- Inner socket shell of a left partial-hand prosthesis; carries four finger anchors. 150 a year.
- Millimetres: x palmward, y to little finger, z tipward from cuff edge.
- Inside: silicone-lined limb from scan, ending at z 83.5; thumb opening 42 x 34 round (8, -46, 60).
- Knuckle axes (tilts about x, y, z): 0.7, -30, 105 (-1, -1, -5); -0.3, -11.5, 111.7 (1.5, 12.5, -6); -0.3, 9.5, 104.2 (-7, 5, -2); -1, 30.5, 93.3 (-13, 0, -2).
- Anchors: 16 wide, 1.5 thick, radius 20.6 about a centre 27 under and 2 behind each knuckle, over 0.4 sheet wings.
- Screws, 2.5 x 12: 33.5° backward at y ±3.6; 33.5° palmward at ±5.1, into 15 x 8 x 4 nut plates, 13 from that centre. Palm pair pulls 3170 N.
- Outer shell, 1.5 thick, starts at z 31.5; 0.35 epoxy between at the crown.
- Three webbing stays, 16 x 0.8, pass lengthwise, down to the wrist strap.

Every wearer's limb differs, so the shell is printed in PA12 powder straight from the scan, with the anchor beds already in place.

Up to z 63 it is a 1.3 mm wall. Above that it is solid, because the anchors' screws need depth and the nut plates need nylon to bear on: 3170 N on about 105 mm² is 30 MPa. The back screws form their threads in 2 mm pilot holes. The palm pair passes through 2.9 mm holes to the nut plates.

Those plates pull up against the nylon over them, so their pockets open toward the limb, with 0.2 mm of play, and are filled with epoxy before the liner is moulded.

A 1.5 mm flange at the lower rim carries the outer shell. Three slots in it, 0.3 mm wider than the webbing on each side, let the stays through. The thumb opening is 1 mm larger all round than the liner's, so silicone stands out past the nylon edge.

CAD program (build123d, mm):

```python
"""Inner shell."""

import functools
import math
from build123d import *

def out(point, lean, distance):
    """The point that lies so far from another at that lean."""
    return point[0] + distance * math.sin(math.radians(lean)), point[1] + distance * math.cos(math.radians(lean))


def lean_of(a, b):
    return math.degrees(math.atan2(b[0] - a[0], b[1] - a[1]))


def turned(point, centre, angle):
    return out(centre, lean_of(centre, point) + angle, math.dist(centre, point))


def eye(centre, radius):
    """A node of an outline that wraps round a circle; a plain node (x, z, r) is a corner rounded to r."""
    return *centre, radius, True


B1 = (0, 0)
A1 = (8.2, -2)
A2, B3, B2, D, T = (-5.6, 32.4), (-1.5, 43), (4.3, 43), (-2.2, 55), (2.6, 61)  # pins further up the finger
LOCKS = (16.8, 26.5, 35.5, 44.1, 52.7, 61.4, 70.7)  # the knuckle angles at which a finger locks; they don't move its anchor
FINGERS = {
    "index": ((0.7, -30, 105), (-1, -1, -5), 0),
    "middle": ((-0.3, -11.5, 111.7), (1.5, 12.5, -6), LOCKS[0]),
    "ring": ((-0.3, 9.5, 104.2), (-7, 5, -2), LOCKS[2]),
    "little": ((-1, 30.5, 93.3), (-13, 0, -2), LOCKS[4]),
}
SEAT, SEAT_R = (-2, -27), 20.6  # sunk in the shell
ANCHOR_W, ANCHOR_T, ANCHOR_ENDS = 16, 1.5, (-42, 42)  # buried
SOCKET_SCREW_L = 12
SOCKET_SCREW_HEAD = 4.7
SOCKET_PILOT = 2
SOCKET_SINK = 4.9
SOCKET_SCREW_TOP = SEAT_R - (SOCKET_SINK - SOCKET_SCREW_HEAD) / 2
SOCKET_SCREWS = BACK_SCREWS, HOOK_SCREWS = (-33.5, 3.6), (33.5, 5.1)
NUT_L = 15
NUT_W = 8
NUT_T = 4
NUT_AT = 13
NUT_PLAY, NUT_LEAN, NUT_RUN = 0.2, 197, 21  # its pocket opens toward the limb, and is then filled with epoxy
WING_T = 0.4
WING_L = 8
WING_BEND, WING_BEND_R, WING_FLAT = 40, 0.5, 0.6
WEB_ENDS = (-40, 40)
WEB_HOLE = 2.9
WING_R = SEAT_R - ANCHOR_T - WING_T
BOND = 0.03
SHELL_ROWS = [(10, -36.4, 18, -60, 43.4, 12.2, 17.6, 2.7), (52, -35.4, 17.4, -59, 42.6, 12, 17, 2.7), (65, -30, 17.1, -57.2, 42.2, 6.8, 11, 3.2), (76, -26, 16.7, -51, 41.8, 2.8, 6.1, 3.9),
              (86, -24, 16.3, -44.2, 41.6, 0.2, 3.1, 5), (98, -23.2, 16, -40.8, 41.4, -1.2, 1.6, 6.4), (120, -21.4, 15.4, -40, 41.2, -1.8, 1.4, 6.4)]
LIMB_ROWS = [(-6, -26.2, 13.8, -48.4, 20, 4, 10, 2.3), (13, -26.6, 13.8, -48.8, 21, 4.4, 10.4, 2.3), (30, -32, 14, -55.8, 38.8, 12, 17, 2.7), (41, -32, 13.9, -55.8, 38.9, 12, 17, 2.7), (52, -31.6, 13.6, -55.4, 38.7, 12, 16.8, 2.7),
             (62, -27.4, 13.4, -54.2, 37, 8, 12.4, 3), (69, -24.2, 12.8, -51, 26, 5.4, 9, 3.3), (75, -21, 11.5, -46.5, 13.5, 3.6, 6.5, 3.3), (79.5, -16.5, 8.5, -37, 2, 2.5, 4.5, 2.9), (82.5, -10, 3.5, -24, -5, 1, 1.5, 2.4),
             (83.5, -4.5, -1.5, -16, -12, 0, 0, 2)]
BALL_FADES = (-0.55, 0.7)  # where across the palm the ball of the thumb runs out
LITTLE_FULL = 7  # the shell's edge under the little finger is squarer
SHELL_T = 1.5
INNER_T = 1.3
SHELL_GAP = 0.35  # epoxy fills it, round the inner shell's crown and over the anchors
SHELL_FROM, FLANGE_H, SOLID_FROM = 30, 1.5, 63  # the outer shell's rim stands on the inner one's flange
STRAP_AT = 1
STAYS = {"Back stay": (-30, -24, 180), "Palm stay": (22, -14, 20), "Side stay": (-4, 30, 90)}  # (x, y, the way that it faces): webbing that ties the shells to the strap
STAY_W, STAY_T, STAY_TO, STAY_PLAY = 16, 0.8, 48, 0.3
CREST = {"index": (-36, 7, 5.5), "middle": (-9.4, 9.6, -3.6), "ring": (-7, 9.6, 0), "little": (-7, 18, 2)}  # each knuckle's share of the top, and the swell behind it
CROWN_R = 22  # the top of the arch lies about so far from the seat's centre, and covers the anchor's rim
CREST_SIDE = [(-104, 46, 1), (-85, 28, 1), (-66, 22.8, 1), (-52, 22, 0.7), (-40, 22, 0.25), *((lean, CROWN_R, 0) for lean in (-30, -18, -4, 10, 24, 38)),
              (46, 22.5, 0), (54, 23.6, 0), (65, 25.4, 0), (80, 29.5, 0), (97, 38, 0), (111, 54, 0)]  # (lean, radius, share of the swell) about the seat's centre
WING_ROOM = 15.6
THUMB_AT = (8, -46, 60)
LIP = [(20.5, -6), (21, 1.5), (17.5, 9.5), (11, 15.5), (3, 17.5), (-5.5, 15), (-15.5, 7), (-21, -3), (-17, -14), (-2.5, -16.5), (13, -14)]  # the liner's opening
LIP_YAW, LIP_PROUD = 28, 1  # it is cut level, the way that the mould's plug is drawn, and the liner stands so far into the inner shell's opening


def elbow(a, reach_a, b, reach_b):
    """The pin at these distances from two others, on the back side of the line between them."""
    span = math.dist(a, b)
    return out(a, lean_of(a, b) - math.degrees(math.acos((reach_a**2 + span**2 - reach_b**2) / (2 * reach_a * span))), reach_a)


def linkage(bend):
    """For each link at that knuckle angle: a pin of it as drawn, where that pin is, and how far the link has turned."""
    b3, b2 = turned(B3, B1, bend), turned(B2, B1, bend)
    a2 = elbow(A1, math.dist(A1, A2), b3, math.dist(B3, A2))
    middle = lean_of(a2, b3) - lean_of(A2, B3)
    t = out(b3, lean_of(B3, T) + middle, math.dist(B3, T))
    d = elbow(b2, math.dist(B2, D), t, math.dist(T, D))
    return {"base": (B1, B1, 0), "main": (B1, B1, bend), "rack": (A1, A1, lean_of(A1, a2) - lean_of(A1, A2)), "middle": (B3, b3, middle),
            "coupler": (B2, b2, lean_of(b2, d) - lean_of(B2, D)), "tip": (T, t, (lean_of(d, t) - lean_of(D, T) + 90) % 360 - 90)}


def at(point, y=0, lean=0):
    """A place in the finger, with its z axis at that lean."""
    return Pos(point[0], y, point[1]) * Rot(0, lean, 0)


def place(finger, link):
    knuckle, tilt, bend = FINGERS[finger]
    drawn, now, angle = linkage(bend)[link]
    return Pos(*knuckle) * Rot(*tilt) * at(now, 0, angle) * Pos(-drawn[0], 0, -drawn[1])


def outline(nodes, plane=Plane.XZ):
    """A face bounded by lines and tangent arcs, counter-clockwise through corners and round eyes."""
    wrap = lambda node: node[2] if len(node) > 3 else 0
    lines, edges = [], []
    for a, b in zip(nodes, nodes[1:] + nodes[:1]):
        side = lean_of(a, b) + math.degrees(math.acos((wrap(a) - wrap(b)) / math.dist(a[:2], b[:2])))
        lines.append([Vector(out(a, side, wrap(a))), Vector(out(b, side, wrap(b)))])
    ways = [(b - a).normalized() for a, b in lines]
    for k, node in enumerate(nodes):
        setback = (node[2] - wrap(node)) * math.tan(math.radians(ways[k - 1].get_angle(ways[k])) / 2)
        lines[k - 1][1] -= ways[k - 1] * setback
        lines[k][0] += ways[k] * setback
    for k, node in enumerate(nodes):
        if node[2]:
            edges.append(Edge.make_tangent_arc(lines[k - 1][1], ways[k - 1], lines[k][0]))
        edges.append(Edge.make_line(*lines[k]))
    return plane * Face(Wire(edges))


def corners(*points):
    return [(*point, 0) for point in points]


def even(rows, count):
    """Rows at even steps, on curves that pass through the given ones and never overshoot them."""
    steps = [math.hypot(b[0] - a[0], max(abs(v - u) for u, v in zip(a[1:5], b[1:5]))) for a, b in zip(rows, rows[1:])]
    rates = [[(v - u) / h for u, v in zip(a, b)] for a, b, h in zip(rows, rows[1:], steps)]
    slopes = [rates[0], *([2 * p * q / (p + q) if p * q > 0 else 0 for p, q in zip(a, b)] for a, b in zip(rates, rates[1:])), rates[-1]]
    result = []
    for i in range(count):
        s, k = i * sum(steps) / (count - 1), 0
        while k < len(steps) - 1 and s > steps[k]:
            s, k = s - steps[k], k + 1
        t, h = s / steps[k], steps[k]
        result.append([(1 + 2 * t) * (1 - t) ** 2 * a + t * (1 - t) ** 2 * h * p + t * t * (3 - 2 * t) * b + t * t * (t - 1) * h * q
                       for a, b, p, q in zip(rows[k], rows[k + 1], slopes[k], slopes[k + 1])])
    return result


def inset(rows, wall):
    """The rows of the surface that lies a wall's thickness further in."""
    result = []
    for k, row in enumerate(rows):
        below, above = rows[max(k - 1, 0)], rows[min(k + 1, len(rows) - 1)]
        inward = [way * (above[i] - below[i]) / (above[0] - below[0]) for i, way in zip((1, 2, 3, 4), (1, -1, 1, -1))]
        sink = math.sin(math.atan(sum(inward) / 4))
        sides = [row[i] + way * wall * (math.hypot(1, s) - s * sink) for i, way, s in zip((1, 2, 3, 4), (1, -1, 1, -1), inward)]
        result.append([row[0] - wall * sink, *sides, *row[5:]])
    return result


def oval(count, fullness):
    """Points round a rounded square of half width 1, from the back; the fullness on each side is 2 for a circle."""
    for k in range(count):
        u, v = -math.cos(math.tau * k / count), -math.sin(math.tau * k / count)
        n = fullness(u, v)
        size = (abs(u) ** n + abs(v) ** n) ** (1 / n)
        yield u / size, v / size


def skin(sections):
    return Solid.make_loft([Wire([Edge.make_spline([Vector(p) for p in points], periodic=True, parameters=list(range(len(points) + 1)))]) for points in sections])


def hand_section(row, little_full=None):
    z, back, palm, near, far, taper, ball, full = row
    fade = lambda v: math.cos(math.pi / 2 * min(max((v - BALL_FADES[0]) / (BALL_FADES[1] - BALL_FADES[0]), 0), 1)) ** 2
    return [((back + v * taper) * (1 - u) / 2 + (palm + fade(v) * ball) * (1 + u) / 2, (near * (1 - v) + far * (1 + v)) / 2, z)
            for u, v in oval(32, lambda u, v: little_full if little_full and v > 0 else full)]


@functools.cache
def hand_skin(which, depth=0):
    """The outer body of the shell or of the lined limb, or the one that lies so deep in it."""
    if which == "shell":
        return skin([hand_section(row, LITTLE_FULL) for row in inset(even(SHELL_ROWS, 20), depth)])
    return skin([hand_section(row) for row in inset(even(LIMB_ROWS, 28), depth)])


def seat_band(inner, outer, start, end):
    """A strip of the side view that is curved round the seat's centre."""
    arcs = [Edge.make_three_point_arc(*(out(SEAT, lean, r) for lean in (start, (start + end) / 2, end))) for r in (inner, outer)]
    ends = [Edge.make_line(out(SEAT, lean, inner), out(SEAT, lean, outer)) for lean in (start, end)]
    return Plane.XZ * Face(Wire(arcs + ends))


def socket_screw_places(height, *pairs):
    return [at(out(SEAT, lean, height), side * y, lean) for lean, y in pairs or SOCKET_SCREWS for side in (-1, 1)]


def nut_pocket():
    """The side view of a nut plate's room, and of its way in."""
    lean, half = HOOK_SCREWS[0], NUT_W / 2 + NUT_PLAY
    back, palm = (out(out(SEAT, lean, NUT_AT), lean + 90, side * half) for side in (-1, 1))
    low = out(back, lean, -NUT_T)
    return outline(corners(palm, back, low, out(low, NUT_LEAN, NUT_RUN - NUT_T), out(palm, NUT_LEAN, NUT_RUN)))


def wing_bend(end):
    """For the back (0) or palm (1) pair: the way round the seat, the centre of the bend, and the lean of the wings' normal."""
    way = 2 * end - 1
    root = out(out(SEAT, WEB_ENDS[end], WING_R), WEB_ENDS[end] + 90 * way, WING_FLAT)
    return way, out(root, WEB_ENDS[end], -WING_BEND_R), WEB_ENDS[end] + way * WING_BEND


def crest_section(x, y, z, yaw, swell, depth):
    """A section across the shell's top, with the crown of its arch at that point and its back swollen by so much."""
    side = [Vector(out(SEAT, lean, radius + swell * share)) for lean, radius, share in CREST_SIDE]
    ways = [(b - a).normalized() for a, b in zip(side[:1] + side, side[1:] + side[-1:])]
    side = [point + Vector(way.Y, -way.X) * depth for point, way in zip(side, ways)]
    skirt = Wire.make_polygon([side[-1], (90, -130), (-90, -130), side[0]], close=False)
    return Pos(x, y, z) * Rot(90, 0, 0) * Rot(0, yaw, 0) * Pos(-SEAT[0], -SEAT[1] - CROWN_R) * Wire([Edge.make_spline(side, parameters=[lean for lean, _, _ in CREST_SIDE]), *skirt.edges()])


@functools.cache
def crest(depth=0):
    """All that lies under the shell's top, which rolls from one knuckle's seat to the next."""
    ends, faces = [], []
    for k, (finger, (near, far, swell)) in enumerate(CREST.items()):
        _, lean, yaw = FINGERS[finger][1]
        for y in (near + (depth if k == 1 else -depth), far + (depth if k == 0 else -depth)):
            ends.append((*(place(finger, "base") * at(out(SEAT, -lean, CROWN_R), y)).position, yaw, swell))
    for k, (a, b) in enumerate(zip(ends, ends[1:])):
        steps = [(t, t * t * (3 - 2 * t)) for t in (i / 6 for i in range(7))] if k % 2 else [(0, 0), (1, 1)]
        rows = [[u + (v - u) * share for u, v, share in zip(a, b, (rise, run, rise, rise, rise))] for run, rise in steps]
        faces += Shell.make_loft([crest_section(*row, depth) for row in rows]).faces()
    return Solid(Shell([*faces, Face(crest_section(*ends[0], depth)), Face(crest_section(*ends[-1], depth))])).fix()


LIP_PLANE = Plane(Pos(*THUMB_AT) * Rot(0, 0, LIP_YAW) * Rot(90, 0, 0))


def thumb_edge(plane, points, wider=0):
    return Edge.make_spline([plane.from_local_coords(out((0, 0), lean_of((0, 0), p), math.hypot(*p) + wider)) for p in points], periodic=True)


def thumb_hole(plane, points, wider=0, length=50):
    return Solid.extrude(Face(Wire([thumb_edge(plane, points, wider)])).moved(Location(plane.z_dir * -22)), plane.z_dir * length)


def under_wings(height):
    """The side view of what lies under an anchor's wings, up to that height over their underside."""
    ends = []
    for end in (0, 1):
        way, centre, normal = wing_bend(end)
        ends.append([eye(centre, WING_BEND_R + height), (*out(out(centre, normal, WING_BEND_R + height), normal + 90 * way, WING_L + 0.9), 0)])
    (back_knee, back_tip), (palm_knee, palm_tip) = ends
    return outline([palm_tip, palm_knee, eye(SEAT, WING_R + height), back_knee, back_tip, (0, -30, 0)])


def over_wings():
    """The side view of what the inner shell leaves free for an anchor, its wings and their bed."""
    bed = under_wings(0)
    (back_x, _, back_z), (palm_x, _, palm_z) = (bed.vertices().group_by(Axis.X)[end].sort_by(Axis.Z)[-1] for end in (0, -1))
    return outline(corners((-30, back_z), (back_x + 1, back_z), (-9, -12), (6, -12), (palm_x - 1, palm_z), (30, palm_z), (30, 0), (-30, 0)))


def stay_lane(name, play=0):
    """The upright strip of space in which a stay crosses the wall."""
    x, y, facing = STAYS[name]
    return Pos(x, y) * Rot(0, 0, facing) * Solid.make_box(32, STAY_W + 2 * play, STAY_TO - STRAP_AT, Plane((-16, -STAY_W / 2 - play, STRAP_AT)))


def inner_body():
    """The inner shell as the liner finds it, once the nut plates are potted. Its crown is solid, and its flange has a slot for each stay."""
    plate = seat_band(SEAT_R - ANCHOR_T - SHELL_GAP, SEAT_R + 2, ANCHOR_ENDS[0] - 1, ANCHOR_ENDS[1] + 1)
    with BuildPart() as shell:
        add(hand_skin("shell").split(Plane.XY.offset(SHELL_FROM + FLANGE_H), Keep.BOTTOM))
        for name in STAYS:
            add(hand_skin("limb", -INNER_T - STAY_T - STAY_PLAY) & stay_lane(name, STAY_PLAY), mode=Mode.SUBTRACT)
        add(hand_skin("limb", -INNER_T).split(Plane.XY.offset(SOLID_FROM), Keep.BOTTOM))
        add((hand_skin("shell", SHELL_T + SHELL_GAP) & crest(SHELL_T + SHELL_GAP)).split(Plane.XY.offset(SOLID_FROM)))
        split(bisect_by=Plane.XY.offset(SHELL_FROM))
        for finger in FINGERS:
            here = place(finger, "base")
            extrude(here * plate, ANCHOR_W / 2 + SHELL_GAP, both=True, mode=Mode.SUBTRACT)
            extrude(here * over_wings(), WING_ROOM / 2, both=True, mode=Mode.SUBTRACT)
            extrude(here * under_wings(0), WING_ROOM / 2, both=True)
        add(hand_skin("limb", -BOND), mode=Mode.SUBTRACT)
        add(thumb_hole(LIP_PLANE, LIP, LIP_PROUD), mode=Mode.SUBTRACT)
    return shell.part


with BuildPart() as shell:
    add(inner_body())
    for finger in FINGERS:
        here = place(finger, "base")
        with Locations(*(here * spot for spot in socket_screw_places(SOCKET_SCREW_TOP, BACK_SCREWS))):
            Hole(SOCKET_PILOT / 2, SOCKET_SCREW_L + 1)
        with Locations(*(here * spot for spot in socket_screw_places(SOCKET_SCREW_TOP, HOOK_SCREWS))):
            Hole(WEB_HOLE / 2, SOCKET_SCREW_L)
        extrude(here * nut_pocket(), NUT_L / 2 + NUT_PLAY, both=True, mode=Mode.SUBTRACT)

result = shell.part
```
